- Brings a belt's drive across a robot's wrist to the input of the tilt reducer.
- Datum: the floor of the reducer's input bore, where the shaft ends.
- Input bore: 8.02 mm across and 18 mm deep, with a flat 3.21 mm from the axis. An M3 × 12 screw comes through its 5.5 mm floor from the other side.
- A hollow shaft, 8.6 mm inside, turns round it from 53 mm on. Its needle bearing, 8 mm bore and without inner ring, lies from 84 to 96 mm.
- Belt pulley: bore 7.98 mm with a 3 mm keyway, from 96.5 to 109 mm; belt middle at 103.5 mm.
- Peak 1.1 N m, belt pull 200 N, 3,300 rpm.
- Greased; 1,000 a year.

Needles run directly on the shaft, and everything on it fits an 8 mm diameter. Hardened ground bar gives both the raceway and the size as bought, so I only cut it to 109 mm and add the drives at its ends.

At the reducer a flat 3.2 mm from the axis, 19 mm long, carries the torque. The M3 thread in that end, 7.5 mm deep, lets the screw draw the shaft against the bore's floor, which fixes it both ways without a collar. The shaft can therefore slide in through the hollow one.

At the other end the pulley is pressed on with 0.02 mm of grip, over a 3 × 3 × 8 mm key in a seat 1.8 mm deep. The belt pulls 13.5 mm beyond the middle of the needles: 200 × 13.5 N mm over 50 mm³ is 54 MPa, far below what this steel bears.

The model, in build123d:

```python
"""Tilt shaft, along z. Its end at the reducer, from which the brief counts, lies at z = -41, and its pulley end at z = 68."""

import math
from typing import NamedTuple
from build123d import *

PITCH = {2.5: 0.45, 3: 0.5, 4: 0.7, 5: 0.8, 6: 1, 8: 1.25, 10: 1.5, 12: 1.75, 16: 2}
CLEARANCE = {2.5: 2.9, 3: 3.4, 4: 4.5, 5: 5.5, 6: 6.6, 8: 9, 12: 14}
COUNTERBORE = {3: 6.5, 4: 8.5, 5: 10, 6: 11, 8: 15}
DOWEL_LENGTH = {4: 12, 6: 20}
WAYS = {"+X": (1, 0, 0), "-X": (-1, 0, 0), "+Y": (0, 1, 0), "-Y": (0, -1, 0), "+Z": (0, 0, 1), "-Z": (0, 0, -1)}


def face(way, x=0, y=0, z=0):
    """A plane through a point that looks along one of the axes."""
    return Plane(origin=(x, y, z), x_dir=(0, 1, 0) if "X" in way else (1, 0, 0), z_dir=WAYS[way])


def polar(r, angle):
    return r * math.cos(math.radians(angle)), r * math.sin(math.radians(angle))


def ring(circle, count, start=None):
    """Evenly spaced places on a pitch circle, half a step off the axes unless a start is given."""
    return [polar(circle / 2, (180 / count if start is None else start) + 360 * k / count) for k in range(count)]


def corners(u, v):
    return [(u, v), (-u, v), (-u, -v), (u, -v)]


def oblong(x0, x1, y0, y1):
    return [(x0, y0), (x1, y0), (x1, y1), (x0, y1)]


class Seat(NamedTuple):
    """A round machined face or bore: it stands on its floor, and may have a lead-in at the given height."""
    floor: Plane
    d: float
    height: float
    lead: float = 0


class Flat(NamedTuple):
    """A milled flat or pocket with round corners, standing on its floor."""
    floor: Plane
    length: float
    width: float
    r: float
    height: float


class Holes(NamedTuple):
    """Like holes that go into a face. Tapped ones are d at the thread; sunk is the depth of a counterbore above the mouth."""
    mouth: Plane
    at: list
    d: float
    depth: float
    tapped: bool = False
    sunk_d: float = 0
    sunk: float = 0
    pitch: float = 0

    @property
    def lead(self):
        return self.pitch or PITCH[self.d]

    @property
    def drill(self):
        return round(self.d - self.lead + 0.001, 1) if self.tapped else self.d

    @property
    def drilled(self):
        return self.depth + 2 * self.lead if self.tapped else self.depth


class Screws(NamedTuple):
    """A set of screws whose heads bear on one plane; grip is what they pass through before their thread."""
    size: int
    length: int
    under: Plane
    at: list
    grip: float
    kind: str = "ISO4762"

    @property
    def name(self):
        return f"{self.kind} M{self.size}x{self.length}"

    def clear(self, sunk=0, beyond=4):
        return Holes(self.under, self.at, CLEARANCE[self.size], self.grip + beyond, False, COUNTERBORE.get(self.size, 0), sunk)

    def tapped(self):
        return Holes(self.under.offset(-self.grip), self.at, self.size, self.length - self.grip + 2 * PITCH[self.size], True)

    def places(self, frame):
        return [frame * self.under.location * Pos(u, v) for u, v in self.at]


class Notch(NamedTuple):
    """The V that a zeroing gauge's pin drops into; it runs along the x of its face."""
    top: Plane
    length: float = 6
    depth: float = 1.5


class Dowel(NamedTuple):
    """A pin that clocks a joint. Its seat looks out of the piece that holds it, and held is how deep it is pressed in there."""
    seat: Plane
    d: int
    held: float

    def hole(self):
        return Holes(self.seat, [(0, 0)], self.d - K6, self.held + 2)

    def place(self, frame):
        return frame * self.seat.offset(-self.held).location


class Bearing(NamedTuple):
    name: str
    bore: float
    outside: float
    width: float
    grams: int = 0


class Shaft(NamedTuple):
    """A shaft along z: its steps (diameter, from, to), key seats (diameter, place), and its driving end."""
    steps: list
    bore: float = 0
    keys: tuple = ()
    key: tuple = ()  # width, length and depth, if not the usual key
    hex_end: tuple = ()  # across flats, from, to
    hex_socket: tuple = ()
    flats: tuple = ()  # each: distance from the axis, from, to
    counterbore: tuple = ()  # diameter, from, to: the seat of a needle bearing
    end_thread: Holes = None
    teeth: int = 0  # for a belt, on its last step


class Pulley(NamedTuple):
    """A belt pulley: teeth from z = 0 up, then its rim, then the steps of its hub (diameter, length)."""
    teeth: int
    width: float
    rim: tuple
    hub: tuple
    bore: float
    key: int
    recess: tuple = ()  # diameter and depth, at the toothed end
    lead: float = 0.3  # the chamfer that leads it into its belt

    @property
    def tip(self):
        return self.teeth * BELT_PITCH / math.tau - PITCH_LINE

    @property
    def length(self):
        return self.width + self.rim[1] + sum(length for _, length in self.hub)


class Reducer(NamedTuple):
    """A reducer; the face that seats on its housing is z = 0 and its output looks to +z. Pairs are diameter and height."""
    name: str
    ratio: int
    flange: tuple
    spigot: tuple
    output: tuple
    recess: tuple
    bearing: Bearing
    bearings_at: tuple
    case_screw: tuple  # size, length, pitch circle, count, depth of the heads
    output_screw: tuple  # size, places
    input_bore: float
    grams: int
    pins: tuple  # the dowels of its case and of its output: diameter, radius, angle
    wave_bearing: Bearing = None  # where the wave generator runs in ball bearings of the unit's own
    wave_bearings_at: tuple = ()
    cover: float = 0  # how far the housing of the first of them stands out behind the spigot

    def case_dowel(self, mount):
        d, r, angle = self.pins[0]
        return Dowel(mount.shift_origin(mount.from_local_coords((*polar(r, angle), 0))), d, DOWEL_LENGTH[d] / 2)

    def output_dowel(self, mount):
        d, r, angle = self.pins[1]
        return Dowel(Plane(mount.from_local_coords((*polar(r, angle), self.output[1])), x_dir=mount.x_dir, z_dir=-mount.z_dir), d, DOWEL_LENGTH[d] / 2)

    def case_screws(self, mount):
        size, length, circle, count, sunk = self.case_screw
        return Screws(size, length, mount.offset(self.flange[1] - sunk), ring(circle, count), self.flange[1] - sunk)

    def output_screws(self, mount, grip, length):
        return Screws(self.output_screw[0], length, mount.offset(self.output[1] + grip), self.output_screw[1], grip)


PRESS = 0.02
K6 = 0.01  # how tight a bearing's ring sits
A5_REDUCER = Reducer("flat strain wave reducer size 20 with input bearing, ratio 50", 50, (90, 22), (66, 8), (64, 25), (30, 3),
                     Bearing("crossed roller", 57, 69, 13), (9,), (4, 25, 79, 12, 5), (5, ring(46, 8)), 8, 800, ((4, 39.5, 0), (6, 23, 0)),
                     Bearing("6801", 12, 21, 5), (10,))
A6_REDUCER = Reducer("strain wave reducer size 17, ratio 30", 30, (87, 18), (56, 24), (52, 26), (16, 3),
                     Bearing("crossed roller", 46, 67, 11), (13,), (4, 20, 77, 12, 6), (5, [polar(18, a) for a in (0, 180, 270)]), 8, 650,
                     ((4, 38.5, 90), (4, 17, 67.5)))
KEY, KEY_LENGTH, KEY_DEPTH = 3, 8, 1.8  # DIN 6885 A
BELT_PITCH = 5
PITCH_LINE = 0.57
GROOVE_W = 3
GROOVE_DEPTH = 2.2
TOOTH_TIP_R = 0.5
FORK_TEETH, FORK_FACE, FORK_RIM = 20, 11, (35, 1.5)
HEX_LEAD = 1.5
HEX_MOUTH = 0.6
HEX_CONE = 30
PULLEY_SEAT = 10
SLIM_SHAFT = 8
A5_TEETH_AT = 57
A5_MOUNT = face("+Y", 0, 30)
A6_MOUNT = face("+X", 78)
WAVE_FLAT = 3.2
A5_WAVE_FLOOR, A5_WAVE_HUB = 11, 16.5  # the tilt shaft is drawn against the floor of the A5 wave generator's bore
TILT_SCREW = Screws(3, 12, A5_MOUNT.offset(A5_WAVE_HUB), [(0, 0)], A5_WAVE_HUB - A5_WAVE_FLOOR)
FORK_PULLEY = Pulley(FORK_TEETH, FORK_FACE, FORK_RIM, (), PULLEY_SEAT, KEY)
TILT_PULLEY = FORK_PULLEY._replace(bore=SLIM_SHAFT - PRESS)
A5_WAVE_START, A6_WAVE_START = (at - reducer.spigot[1] + 1 for at, reducer in ((A5_MOUNT.origin.Y, A5_REDUCER), (A6_MOUNT.origin.X, A6_REDUCER)))
TILT_START = -A5_MOUNT.origin.Y - A5_WAVE_FLOOR
TILT_SHAFT = Shaft([(SLIM_SHAFT, TILT_START, A5_TEETH_AT + FORK_FACE)], 0, ((SLIM_SHAFT, A5_TEETH_AT + FORK_FACE - TILT_PULLEY.length / 2),),
                   flats=((WAVE_FLAT, TILT_START, 1 - A5_WAVE_START),), end_thread=TILT_SCREW._replace(under=face("-Z", z=TILT_START - TILT_SCREW.grip)).tapped())


def spun(profile, plane=Plane.XY):
    """A solid of revolution from radii and heights."""
    points = [(r, 0, z) for r, z in profile]
    return plane * Solid.revolve(Face(Wire.make_polygon([p for p, q in zip(points, points[1:] + points[:1]) if p != q])), 360, Axis.Z)


def rod(plane, d, start, end):
    return Solid.make_cylinder(d / 2, end - start, plane.offset(start))


def outline(points, inset=0.0, r=0.0):
    """A closed outline, anticlockwise, with its sides moved in and its corners rounded."""
    moved = []
    for a, b, c in zip(points[-1:] + points, points, points[1:] + points[:1]):
        n, m = (Vector(p[1] - q[1], q[0] - p[0]).normalized() for p, q in ((a, b), (b, c)))
        moved.append(Vector(b) + (n + m) * (inset / (1 + n.dot(m))))
    shape = Face(Wire.make_polygon(moved))
    return (shape.fillet_2d(r, shape.vertices()) if r else shape).outer_wire()


def slab(plane, points, start, end, r=0.0):
    return Solid.extrude(Face(plane.offset(start) * outline(points, 0, r)), plane.z_dir * (end - start))


def cutter(feature):
    """The room that a machined feature takes."""
    if isinstance(feature, Seat):
        r, h, lead = feature.d / 2, feature.height, feature.lead
        return [spun([(0, 0), (r, 0), (r, h - lead), (r + lead, h), (0, h)], feature.floor)]
    if isinstance(feature, Flat):
        return [slab(feature.floor, corners(feature.length / 2, feature.width / 2), 0, feature.height, feature.r)]
    if isinstance(feature, Notch):
        return [Solid.make_loft([feature.top.offset(r - feature.depth) * outline(corners(feature.length / 2 + r, r), 0, 0.98 * r) for r in (0.05, feature.depth + 1)], ruled=True)]
    r, core, top = feature.d / 2, feature.drill / 2, feature.sunk
    mouth = [(0, top), (feature.sunk_d / 2, top), (feature.sunk_d / 2, 0)] if top else [(0, 0)]
    point = 0.6 * core if feature.d < 26 else 0
    hole = spun([*mouth, (r, 0), (r, -feature.depth), (core, -feature.depth), (core, -feature.drilled), (0, -feature.drilled - point)])
    return [feature.mouth.location * Pos(u, v) * hole for u, v in feature.at]


def machine(*features):
    """Cuts seats, flats, notches and holes from the piece being built."""
    add([room for feature in features for room in cutter(feature)], mode=Mode.SUBTRACT, clean=False)


def key_seat(d, z, key=KEY, length=KEY_LENGTH, depth=KEY_DEPTH):
    """The tight seat (P9) of a parallel key on the +X side of a shaft."""
    return Flat(Plane((d / 2 - depth, 0, z), x_dir=(0, 0, 1), z_dir=(1, 0, 0)), length, key - 0.02, key / 2 - 0.02, depth + 0.5)


def hexagon(flats, start, end):
    return slab(Plane.XY, ring(flats / math.cos(math.radians(30)), 6, 0), start, end)


def hex_tip(flats, outside, end, way=1):
    """The cone that leads a hexagon into its socket, toward its end."""
    slope = math.tan(math.radians(HEX_CONE))
    r = flats / 2 - HEX_LEAD * slope
    return [(outside / 2, end - way * (outside / 2 - r) / slope), (r, end)]


def socket_mouth(flats, start, end):
    """The coned mouth of a hexagon socket and the bore that guides its broach, from the mouth inward."""
    r, pilot = flats / math.sqrt(3) + HEX_MOUTH, flats / 2 - 0.05
    return [(r, end), (pilot, end - (r - pilot) / math.tan(math.radians(HEX_CONE))), (pilot, start - 4)]


def stepped(steps, bore=0.0, chamfer=0.5):
    """The profile of a shaft from its steps (diameter, from, to), with a chamfer wherever a step stands free."""
    profile = []
    for k, (d, start, end) in enumerate(steps):
        before, after = steps[k - 1][0] if k else 0, steps[k + 1][0] if k + 1 < len(steps) else 0
        first, last = (min(chamfer, (d - other) / (4 if d - other > 0.5 else 2)) if other < d else 0 for other in (before, after))
        profile += [(d / 2 - first, start), (d / 2, start + first), (d / 2, end - last), (d / 2 - last, end)]
    profile = [(bore / 2, steps[0][1]), *profile, (bore / 2, steps[-1][2])]
    return [p for p, q in zip(profile, profile[1:] + [None]) if p != q]


REAMER_RUN = 0.6  # how much deeper than it is reamed a needle bearing's seat is drilled


def key_seats(shaft):
    return [key_seat(d, z, *shaft.key) for d, z in shaft.keys]


def shaft_profile(shaft, chamfer=0.5):
    """The outside of a shaft, from its low end."""
    profile = stepped(shaft.steps, shaft.bore, chamfer)[1:-1]
    return profile[:-2] + hex_tip(shaft.hex_end[0], shaft.steps[-1][0], shaft.hex_end[2]) if shaft.hex_end else profile


def groove_shape(tip):
    """The radius on which a groove's round bottom is centred, and the angle from there to where a tooth's tip radius meets the rim."""
    root, corner = tip - GROOVE_DEPTH + GROOVE_W / 2, tip - TOOTH_TIP_R
    return root, math.degrees(math.acos((root ** 2 + corner ** 2 - (GROOVE_W / 2 + TOOTH_TIP_R) ** 2) / (2 * root * corner)))


def belt_grooves(tip, teeth, start, width):
    """Cuts the grooves of a belt pulley from the piece being built."""
    root, angle = groove_shape(tip)
    flank = Vector(root, 0) + (Vector(polar(tip - TOOTH_TIP_R, angle)) - Vector(root, 0)).normalized() * GROOVE_W / 2
    with BuildPart() as groove:
        with BuildSketch(Plane.XY.offset(start)):
            with BuildLine():
                bottom = ThreePointArc((flank.X, -flank.Y), (tip - GROOVE_DEPTH, 0), flank)
                TangentArc(bottom @ 1, polar(tip, angle), tangent=bottom % 1)
                Polyline(polar(tip, angle), polar(tip + 1, angle), polar(tip + 1, -angle), polar(tip, -angle))
                TangentArc(bottom @ 0, polar(tip, -angle), tangent=-(bottom % 0))
            make_face()
        extrude(amount=width)
    add([Rot(0, 0, (k + 0.5) * 360 / teeth) * groove.part for k in range(teeth)], mode=Mode.SUBTRACT)


shaft = TILT_SHAFT

profile = shaft_profile(shaft)
with BuildPart() as piece:
    add(spun([(shaft.bore / 2, profile[0][1]), *profile, (shaft.bore / 2, profile[-1][1])]))
    if shaft.counterbore:
        d, start, end = shaft.counterbore
        add([rod(Plane.XY, d, start, end), rod(Plane.XY, d - 0.2, start - REAMER_RUN, end + REAMER_RUN)], mode=Mode.SUBTRACT)
    if shaft.keys:
        machine(*key_seats(shaft))
    if shaft.hex_end:
        flats, start, end = shaft.hex_end
        add(rod(Plane.XY, 2 * flats, start, end) - hexagon(*shaft.hex_end), mode=Mode.SUBTRACT)
    if shaft.hex_socket:
        mouth = socket_mouth(*shaft.hex_socket)
        r, floor = mouth[-1]
        add([hexagon(*shaft.hex_socket), spun([(0, mouth[0][1]), *mouth, (0, floor - 0.6 * r * (not shaft.bore))])], mode=Mode.SUBTRACT)
    for flat, start, end in shaft.flats:
        add(slab(Plane.XY, oblong(flat, 10, -10, 10), start, end), mode=Mode.SUBTRACT)
    if shaft.end_thread:
        machine(shaft.end_thread)
    if shaft.teeth:
        d, start, end = shaft.steps[-1]
        belt_grooves(d / 2, shaft.teeth, start, end - start)

result = piece.part
```
